Design the housing that joins a welding robot's third and fourth axes. Datum on the third axis; x forward, y left, z up; mm.

- Third axis, crosswise: reducer face y −60, spigot 108 × 12, twelve M6 on 121. Motor face y −28, pilot 70, four M6 on 90.
- Fourth axis, along x at z 195: rear cover at x 122, spigot 144 × 9, eight M5 and two 5 mm pins on 160. Front bearing 100 across, x 247 to 257. Seal ring at x 262, eight M4 on 123.
- Fourth motor: face centre (195, 84, 147), looking down and 42° left; pilot 50, four M4 on 70. Its pinion bearing is 42 × 16.
- Stop pin 25 mm, standing 24 out of the reducer face, 82 from the third axis, 38° above x: 10 kN, 27 kN at worst.
- Feeder bracket: four M8 on top, z 85.
- Motor cables enter from the front.
- Runs 45 K warm. Light: the shoulder carries it. 1,500 a year.

Low weight and many bores at odd angles point to one aluminium casting. A356 is sand cast with a core through the fourth axis's barrel, then machined from eleven directions.

The third axis's reducer and motor sit on both sides of a 32 mm wall. The fourth motor gets a sloping foot that grows out of the barrel, so its pinion bearing and the hollow shaft's front bearing sit in one rigid piece.

Aluminium grows more than the steel bearing. On 100 mm and 45 K the difference is about 0.043 mm, so the front seat is bored 0.05 mm small and still grips when warm.

The stop pin is pressed 36 mm deep into the casting from the reducer's side, and a 37 mm boss inside the motor well closes the end of its hole. A cable room is left open below the barrel, with flat faces for an entry plate, a service plate and a side plate.

The model, in build123d:

```python
"""Elbow housing."""

import math
from collections import namedtuple
from functools import cache
from build123d import *

J4_UP = 195
X, Y, Z = Vector(1, 0, 0), Vector(0, 1, 0), Vector(0, 0, 1)
DRAFT = 1.5


def facing(at, way):
    """The plane through a point whose normal is way."""
    way = Vector(way)
    return Plane(at, Y if abs(way.Y) < 1e-6 and abs(way.X) > 1e-6 else X if abs(way.X) < 1e-6 else Z, way)


def station(at, way):
    """The place of a round piece that is drawn along z."""
    return facing(at, way).location


def side(y):
    """The plane in which a side view is drawn: x forward, z up; its normal points to the right."""
    return Plane.XZ.offset(-y)


def oblong(u0, u1, v0, v1, radius=0):
    return [(u0, v0, radius), (u1, v0, radius), (u1, v1, radius), (u0, v1, radius)]


def octagon(u, v, cut_u, cut_v, radius=0):
    half = [(u, cut_v - v), (u, v - cut_v), (u - cut_u, v), (cut_u - u, v)]
    return [(s * a, s * b, radius) for s in (1, -1) for a, b in half]


def inset(corners, by):
    """The counter-clockwise polygon, moved inward all round."""
    points, moved = [Vector(c[0], c[1]) for c in corners], []
    for k, p in enumerate(points):
        a, b = (p - points[k - 1]).normalized(), (points[(k + 1) % len(points)] - p).normalized()
        q = p + (Z.cross(a) + Z.cross(b)) * (by / (1 + a.dot(b)))
        moved.append((q.X, q.Y, max(corners[k][2] - math.copysign(1, a.cross(b).Z) * by, 0.5) if corners[k][2] else 0))
    return moved


def circle_of(plane, pitch_circle, count, first=0):
    """Points on a pitch circle: count of them evenly spaced, or at a list of angles."""
    angles = [first + 360 * k / count for k in range(count)] if isinstance(count, int) else count
    return [plane.from_local_coords((X * (pitch_circle / 2)).rotate(Axis.Z, a)) for a in angles]


def point(frame, *at):
    return (frame * Pos(*at)).position


def direction(frame, way):
    return point(frame, way) - frame.position


Holes = namedtuple("Holes", "kind at out d depth")
Skim = namedtuple("Skim", "name corners plane height islands fillet", defaults=[(), 0])  # a milled face or pocket: all above the plane goes; fillet: at the foot of its walls
Ring = namedtuple("Ring", "bore d width")
Motor = namedtuple("Motor", "square length flange pilot circle screw shaft shaft_length key key_end end_screw socket")
Reducer = namedtuple("Reducer", "d flange pilot circle screws screw output face out_circle out_screws out_screw")
PITCH = {3: 0.5, 4: 0.7, 5: 0.8, 6: 1, 8: 1.25, 10: 1.5, 12: 1.75, 14: 2, 16: 2, 20: 2.5}
LEAD_IN = 0.5
TIGHT = 0.01  # the interference of a bearing's ring; large outer rings get two to five times as much
SHIM = 0.5  # as drawn; each is peeled or chosen at assembly, to set a mesh or a preload
PILOT_HEIGHT = 3  # on every motor


def shifted(holes, by):
    return [Vector(p) + holes.out * by for p in holes.at]


def sealed_seat(at, out, d, depth, cord, gap=0):
    """A seat with a step at its mouth, in which the mating face, gap away, squeezes an O-ring by a fifth."""
    step = 0.8 * cord - gap
    return [Holes("pocket", [at], out, round(d + 2.8 * cord, 1), step), Holes("seat", [Vector(at) - out * step], out, d, depth - step)]


J3_MOTOR = Motor(80, 138, 10, 70, 90, 6, 16, 26, 5, 19, 5, 18)
J4_MOTOR = Motor(60, 110, 8, 50, 70, 4, 11, 22, 4, 19, 0, 18)
J3_REDUCER = Reducer(133, 14, 108, 121, 12, 6, 92, 25, 68, 9, 8)
REDUCER_SPIGOT = 12
STOCK = 3  # on cast faces that are machined
CASE_Y = -60
BAR_HOLES = (0, 25)


def bar_taps(place):
    return Holes("tap", [point(place, x, 0, 0) for x in BAR_HOLES], direction(place, Z), 6, 14)


def case_taps(reducer, place):
    return Holes("tap", circle_of(Plane(place), reducer.circle, reducer.screws, 180 / reducer.screws), direction(place, Z), reducer.screw, 2.25 * reducer.screw)


def motor_taps(motor, place):
    return Holes("tap", circle_of(Plane(place), motor.circle, 4, 45), -direction(place, Z), motor.screw, 2 * motor.screw + 2)


def drive_holes(reducer, case, motor, drive):
    """Seats and threads for a reducer and, from the other side of the wall, its motor."""
    out = direction(case, Z)
    return [Holes("seat", [case.position], out, reducer.pilot, REDUCER_SPIGOT + 1), case_taps(reducer, case),
            Holes("pocket", [case.position], out, 50, (case.position - drive.position).length),
            Holes("seat", [drive.position], -out, motor.pilot, PILOT_HEIGHT + 1), motor_taps(motor, drive)]


J3_STOP_CIRCLE = 164
J3_STRIKER = 25
J3_STRIKER_ANGLE = 38
J3_STRIKER_BOSS = 37
ELBOW_LEFT, J3_MOTOR_Y, ELBOW_TOP, BARREL_REAR, BARREL_FRONT = 12, -28, 85, 122, 262
ELBOW_OUTLINE = [(-72, -72, 70), (77, -72, 40), (217, 25, 30), (258, 130, 20), (258, 195, 8), (124, 195, 8), (124, ELBOW_TOP + STOCK, 11), (-8, ELBOW_TOP + STOCK, 20), (-72, 55, 55)]
BARREL = [(0, 110), (183, 110), (194, 202, 40), (134, 270), (0, 270)]
BARREL_CORE = [(0, 60), (138, 63), (138, 212, 6), (92, 214, 4), (92, 320), (0, 322)]
HUB_CORE = [(0, 20), (44, 20), (44, 50, 3), (102, 50, 4), (98, 95), (0, 95)]
MOTOR_WELL = [(-45, -45, 6), (62, -45, 10), (106, -10, 10), (106, 45, 6), (-45, 45, 6)]
CABLE_ROOM = [(82, -40, 8), (194, 38, 12), (216, 96, 12), (166, 96, 12), (128, 12, 12), (82, 2, 8)]
J3_CASE, J3_DRIVE = station((0, CASE_Y, 0), -Y), station((0, J3_MOTOR_Y, 0), -Y)
J4_LINE = station((0, 0, J4_UP), X)  # pieces on J4 are drawn along z, at their distance from J3
J4_LEAN, J4_OFFSET, J4_PINION_X, J4_MOTOR_RUN = 42, 30, 195, 92
J4_FACE = Pos(J4_PINION_X, 0, J4_UP) * Rot(180 + J4_LEAN, 0, 0) * Pos(0, -J4_OFFSET, J4_MOTOR_RUN)
J4_DRIVE = J4_FACE * Rot(180, 0, -90)
J3_COVER_TAPS = Holes("tap", [(x, ELBOW_LEFT, z) for x, z in ((-56, 14), (-56, -14), (7, 56), (38, 56), (40, -60))], Y, 4, 10)
J4_COVER_TAPS = Holes("tap", [point(J4_FACE, x, y, 0) for x in (-59, 59) for y in (-26, 26)], direction(J4_FACE, Z), 4, 10)
SIDE_TAPS = Holes("tap", [(x, CASE_Y, z) for x, z in ((78, 6), (100, -35), (200, 36), (224, 103), (163, 103))], -Y, 4, 10)
J3_STRIKER_HOLE = Holes("ream", circle_of(Plane(J3_CASE), J3_STOP_CIRCLE, [J3_STRIKER_ANGLE]), -Y, J3_STRIKER - 3 * TIGHT, 36)  # a press fit, also when warm
ELBOW_FACE_TAPS = Holes("tap", [(118, ELBOW_LEFT + STOCK, z) for z in (-10, -30)], Y, 5, 10)
ELBOW_HUB_TAPS = [Holes("tap", [Vector(-2, -36, -2) + way * 69.5], way, 6, 10) for way in (X.rotate(Axis.Y, a) for a in (143, 159))]
STANDOFF_LENGTH = 100
ELBOW_BAR = Plane((126, CASE_Y - STANDOFF_LENGTH, 82), X.rotate(Axis.Y, -50), -Y).location
ELBOW_BAR_TAPS = bar_taps(ELBOW_BAR * Pos(0, 0, -STANDOFF_LENGTH))
ENTRY_FACE = Pos(229.5, -24, 69) * Rot(0, 111.3, 0)
SERVICE_FACE = Pos(144, -24, -21) * Rot(0, 145.3, 0)
GROMMET = Ring(17, 26, 32)
J4_CABLE_HOLE = Holes("drill", [(185, ELBOW_LEFT + STOCK, 66)], Y, 20, 19)
ENTRY_TAPS, SERVICE_TAPS = (Holes("tap", [point(face, u, v, 0) for u in along for v in (-19, 19)], direction(face, Z), 4, 10) for face, along in ((ENTRY_FACE, (-19, 31)), (SERVICE_FACE, (-61, 61))))
BRACKET_TAPS = Holes("tap", [(x, y, ELBOW_TOP) for x, y in ((18, -42), (18, -6), (84, -42), (48, -6))], Z, 8, 16)
J4_BEARING = Ring(80, 100, 10)
J4_PINION_BEARING = Ring(20, 42, 16)
J4_GEAR_ROOM = 144
J4_SEAT = J4_BEARING.d - 5 * TIGHT  # still tight when 45 K warm
J4_BEARINGS_AT = (133, 247)
J4_PINION_SHOULDER, J4_PINION_NUT = 5.5, Ring(J4_PINION_BEARING.bore, 32, 6)
J4_PINION_FRONT = J4_PINION_SHOULDER + J4_PINION_BEARING.width
REAR_COVER_DOWELS = Holes("ream", circle_of(Plane(J4_LINE).offset(BARREL_REAR), 160, 2), -X, 5, 8)
REAR_COVER_TAPS = Holes("tap", circle_of(Plane(J4_LINE).offset(BARREL_REAR), 160, 8, 22.5), -X, 5, 13)
SEAL_RING_TAPS = Holes("tap", circle_of(Plane(J4_LINE).offset(BARREL_FRONT), 123, 8, 22.5), X, 4, 11)
J4_GREASE_TAP = Holes("tap through", [point(J4_LINE * Rot(0, 0, 45), 93, 0, 190)], direction(J4_LINE * Rot(0, 0, 45), X), 6, 26)
ELBOW_HOLES = [
    *drive_holes(J3_REDUCER, J3_CASE, J3_MOTOR, J3_DRIVE), J3_COVER_TAPS, SIDE_TAPS, J3_STRIKER_HOLE, ELBOW_BAR_TAPS, BRACKET_TAPS, ENTRY_TAPS, SERVICE_TAPS,
    ELBOW_FACE_TAPS, *ELBOW_HUB_TAPS,
    J4_CABLE_HOLE, Holes("pocket", [SERVICE_FACE.position], SERVICE_TAPS.out, 38, 24), Holes("pocket", [ENTRY_FACE.position], ENTRY_TAPS.out, GROMMET.width + 2, 27),
    Holes("seat", [(BARREL_REAR, 0, J4_UP)], -X, J4_GEAR_ROOM, 10), REAR_COVER_TAPS, REAR_COVER_DOWELS,
    *sealed_seat((BARREL_FRONT, 0, J4_UP), X, J4_SEAT, BARREL_FRONT - J4_BEARINGS_AT[1] + SHIM, 1.5), SEAL_RING_TAPS,
    Holes("seat", [J4_FACE.position], J4_COVER_TAPS.out, J4_MOTOR.pilot, PILOT_HEIGHT + 1),
    Holes("seat", [point(J4_DRIVE, 0, 0, PILOT_HEIGHT + 1)], J4_COVER_TAPS.out, J4_PINION_BEARING.d - 2 * TIGHT, J4_PINION_FRONT + SHIM - PILOT_HEIGHT - 1),
    Holes("pocket", [J4_FACE.position], J4_COVER_TAPS.out, J4_PINION_NUT.d + 3, 46), motor_taps(J4_MOTOR, J4_DRIVE), J4_COVER_TAPS,
    J4_GREASE_TAP, Holes("spot", shifted(J4_GREASE_TAP, 5), J4_GREASE_TAP.out, 12, 5)]
ELBOW_SKIMS = [
    Skim("reducer side", oblong(-160, 330, -160, 113), side(CASE_Y), STOCK),
    Skim("motor side", oblong(-160, 116, -98, 160), facing((0, ELBOW_LEFT, 0), Y), STOCK),
    Skim("motor well", oblong(-42, 42, -42, 42, 10.5), facing((0, J3_MOTOR_Y, 0), Y), 6),
    Skim("bracket seat", oblong(-50, 112, ELBOW_TOP, ELBOW_TOP + 24, 10.5), side(ELBOW_LEFT + 1), ELBOW_LEFT - CASE_Y + 1),
    Skim("rear face", oblong(-180, 180, -180, 96), facing((BARREL_REAR, 0, J4_UP), -X), 8),
    Skim("front face", oblong(-180, 220, -160, 180), facing((BARREL_FRONT, 0, J4_UP), X), 8),
    Skim("J4 motor face", oblong(-110, 110, -110, 80), Plane(J4_FACE), 12),
    Skim("entry face", oblong(-38, 90, -70, 70), Plane(ENTRY_FACE), 16),
    Skim("service face", oblong(-130, 130, -70, 70), Plane(SERVICE_FACE), 6)]


def corner_arcs(corners):
    """Start, middle and end of the arc at each corner (u, v, radius) of a polygon."""
    points, arcs = [Vector(c[0], c[1]) for c in corners], []
    for k, corner in enumerate(corners):
        p, radius = points[k], corner[2] if len(corner) > 2 else 0
        a, b = (points[k - 1] - p).normalized(), (points[(k + 1) % len(points)] - p).normalized()
        half = math.acos(a.dot(b)) / 2
        run = radius / math.tan(half)
        arcs.append((p + a * run, p + (a + b).normalized() * (radius / math.sin(half) - radius), p + b * run) if radius else (p, p, p))
    return arcs


def outline(corners, plane=Plane.XY):
    """A polygon with rounded corners (u, v, radius)."""
    arcs, edges = corner_arcs(corners), []
    for (a, m, b), following in zip(arcs, arcs[1:] + arcs[:1]):
        if (a - b).length > 1e-6:
            edges.append(Edge.make_three_point_arc(a, m, b))
        if (following[0] - b).length > 1e-6:
            edges.append(Edge.make_line(b, following[0]))
    face = Face(Wire(edges))
    return plane * (face if face.normal_at().Z > 0 else -face)


def rod(d, at, way, length, draft=0):
    """A cylinder, or with draft a cone, from a point along way."""
    if draft:
        return Solid.make_cone(d / 2, d / 2 - length * math.tan(math.radians(draft)), length, facing(at, way))
    return Solid.make_cylinder(d / 2, length, facing(at, way))


def prism(corners, plane, height):
    return Solid.extrude(outline(corners, plane), plane.z_dir * height)


def tapered(root, tip, plane, height, edge=0):
    """A body from one outline to another, its far edge rounded."""
    solid = Solid.make_loft([outline(root, plane).outer_wire(), outline(tip, plane.offset(height)).outer_wire()], True)
    return solid.fillet(edge, [e for e in solid.edges() if abs(plane.to_local_coords(e @ 0.5).Z - height) < 1e-3]) if edge else solid


def drafted(corners, plane, *heights, edge=0, draft=DRAFT):
    """An outline on the parting, drawn to one side or both with draft."""
    halves = [tapered(corners, inset(corners, abs(h) * math.tan(math.radians(draft))), plane, h, edge) for h in heights]
    return halves[0].fuse(halves[1]) if halves[1:] else halves[0]


def half_section(profile, plane=Plane.XY):
    """The half section (diameter, z, radius) of a round body on the plane's normal."""
    return outline([(p[0] / 2, *p[1:]) for p in profile], Plane(plane.origin, plane.x_dir, -plane.y_dir))


def spun(profile, plane=Plane.XY):
    return Solid.revolve(half_section(profile, plane), 360, Axis(plane.origin, plane.z_dir))


def hole_section(holes):
    """Half section of one hole, from its mouth down."""
    kind, _, _, d, depth = holes
    if kind == "sink":
        return [(0, 0), (d, 0), (0, -d / 2)]
    if kind == "dimple":
        return [(0, 0), (d, 0), (d, -depth), (0, -depth - 0.3 * d)]
    if kind == "seat":
        return [(0, 0), (d + 2 * LEAD_IN, 0), (d, -LEAD_IN), (d, -depth), (0, -depth)]
    if kind in ("tap", "ream"):
        core, deep = drilled_first(holes)
        return [(0, 0), (d, 0), (d, -depth), (core, -depth), (core, -deep), (0, -deep - core / 2 * math.tan(math.radians(20)))]
    return [(0, 0), (d, 0), (d, -depth), (0, -depth)]


def drilled_first(holes):
    """Diameter and depth of the drill that goes before a tap or reamer."""
    if holes.kind.startswith("tap"):
        return holes.d - PITCH[holes.d], holes.depth + 2 * PITCH[holes.d]
    return round(holes.d) - 0.25 if holes.d > 13 else holes.d - 0.2, holes.depth + 1


def drill(*tables):
    """Cuts tables of holes into the part that is being built."""
    for holes in tables:
        cutter = spun(hole_section(holes))
        add([station(p, holes.out) * cutter for p in holes.at], mode=Mode.SUBTRACT, clean=False)


def skim_body(cut):
    room = prism(cut.corners, cut.plane, cut.height + 0.5)
    if cut.fillet:
        room = room.fillet(cut.fillet, room.edges().group_by(Axis(cut.plane.origin, cut.plane.z_dir))[0])
    return room.cut(*(prism(island, cut.plane.offset(-1), cut.height + 3) for island in cut.islands)) if cut.islands else room


def skim(*cuts):
    """Mills faces and pockets on the part that is being built."""
    for cut in cuts:
        add(skim_body(cut), mode=Mode.SUBTRACT, clean=False)


@cache
def elbow_outside():
    face = Plane(J4_FACE).offset(STOCK)
    foot = [(265, 0, 205), (265, 0, 106), (248, 0, 96), (142, 0, 96), (125, 0, 106), (125, 0, 205), (142, 0, 220), (248, 0, 220)]
    rim = [face.from_local_coords(c[:2]) for c in octagon(66, 66, 18, 18)]
    with BuildPart() as housing:
        revolve(half_section(BARREL, Plane(J4_LINE)), Axis((0, 0, J4_UP), X))
        add(drafted(oblong(BARREL_REAR - 4.5, BARREL_FRONT + 4.5, 50, 340), side(0), 110, -110), mode=Mode.INTERSECT)
        add(drafted(ELBOW_OUTLINE, side(0), STOCK - CASE_Y, -ELBOW_LEFT - STOCK, edge=5))
        add(Solid.make_loft([Wire.make_polygon(foot), Wire.make_polygon(rim)], True))
        add(tapered([(-46, -65, 4), (46, -65, 4), (60, -50, 4), (62, 0, 4), (-64, 0, 4), (-64, -47, 4)],
                    [(-58, -60, 4), (8, -60, 4), (63, -38, 4), (64.5, 0, 4), (-68, 0, 4), (-68, -50, 4)], face, -J4_MOTOR_RUN))
        add(drafted(inset(CABLE_ROOM, -1), side(CASE_Y - STOCK), CASE_Y - STOCK, edge=4), mode=Mode.SUBTRACT)
    return housing.part


def elbow_cores():
    boss = rod(J3_STRIKER_BOSS, J3_STRIKER_HOLE.at[0], Y, J3_STRIKER_HOLE.depth + 10, DRAFT)
    return [spun(BARREL_CORE, Plane(J4_LINE)), drafted(MOTOR_WELL, side(0), -J3_MOTOR_Y - STOCK, -45, edge=3).cut(boss).fuse(spun(HUB_CORE, side(0)))]


@cache
def elbow_casting():
    return elbow_outside() - elbow_cores()


with BuildPart() as housing:
    add(elbow_casting())
    skim(*ELBOW_SKIMS)
    drill(*ELBOW_HOLES)

result = housing.part
```
